- Hangs an upright mist duct under the roof of a disinfection robot.
- Datum: the duct's axis, at the roof's underside.
- Duct: polypropylene tube, 90 mm outside, about 200 mm long and 0.13 kg. It passes up through a 92 mm hole in the roof and must be joined to this piece for good.
- Six M4 bolts come down through the roof on a radius of 59 mm, evenly spaced, with lock nuts below.
- Load: a sleeve with rubber lips is slid along the duct's lower end for service; allow 50 N up or down.
- Mist of an oxidising disinfectant may reach it.
- 200 a year.

The permanent joint settles the material: polypropylene welds to a polypropylene duct and stands the oxidiser. A flat ring is then enough, cut from 3 mm sheet without any tool.

The bore is 90.2 mm, so the tube slides in with little play and the weld has no wide gap to fill. The outside diameter is 136 mm. Six 4.5 mm holes on the 59 mm radius leave 11.6 mm of plastic toward the bore and 6.7 mm outside, enough for the lock nuts to bear on.

The service load is small: 50 N over six bolts is about 8 N each. The ring lies flat against the roof, so the roof backs it up when the sleeve is pushed upward, and only the downward pull bends it. It needs no ribs or collar, and with both faces alike it can be welded on either way up. The bead goes round the lower face only: above, the roof's hole leaves just 1 mm round the tube, and a bead there would hold the ring off the roof.

CAD program (FreeCAD, mm):

```python
"""Duct flange. The duct hangs by it from the six bolts through the roof. The origin is on the duct's axis, at the ring's lower face; the roof's underside is at z = 3."""

import math
import FreeCAD as App
import Part
from FreeCAD import Vector

CLEAR = {3: 3.4, 4: 4.5, 5: 5.5, 6: 6.6, 8: 9}  # ISO 273 clearance holes


def sin(angle):
    return math.sin(math.radians(angle))


def cos(angle):
    return math.cos(math.radians(angle))


def polar(radius, angle, about=(0, 0)):
    return about[0] + radius * cos(angle), about[1] + radius * sin(angle)


DUCT_D = 90
SIX = range(0, 360, 60)
SOCKET_SCREW_R = 59
SOCKET_R = SOCKET_SCREW_R + 7
DUCT_FLANGE_T = 3
NECK_BOLTS = [polar(SOCKET_SCREW_R, angle + 30) for angle in SIX]


def holes(d, starts, depth):
    return [Part.makeCylinder(d / 2, depth, Vector(*start)) for start in starts]


def ring(outer, inner, height):
    return Part.makeCylinder(outer / 2, height).cut(Part.makeCylinder(inner / 2, height))


flange = ring(2 * SOCKET_R + 4, DUCT_D + 0.2, DUCT_FLANGE_T)
flange = flange.cut(holes(CLEAR[4], [(*bolt, 0) for bolt in NECK_BOLTS], DUCT_FLANGE_T))

result = flange
Part.show(result)
```
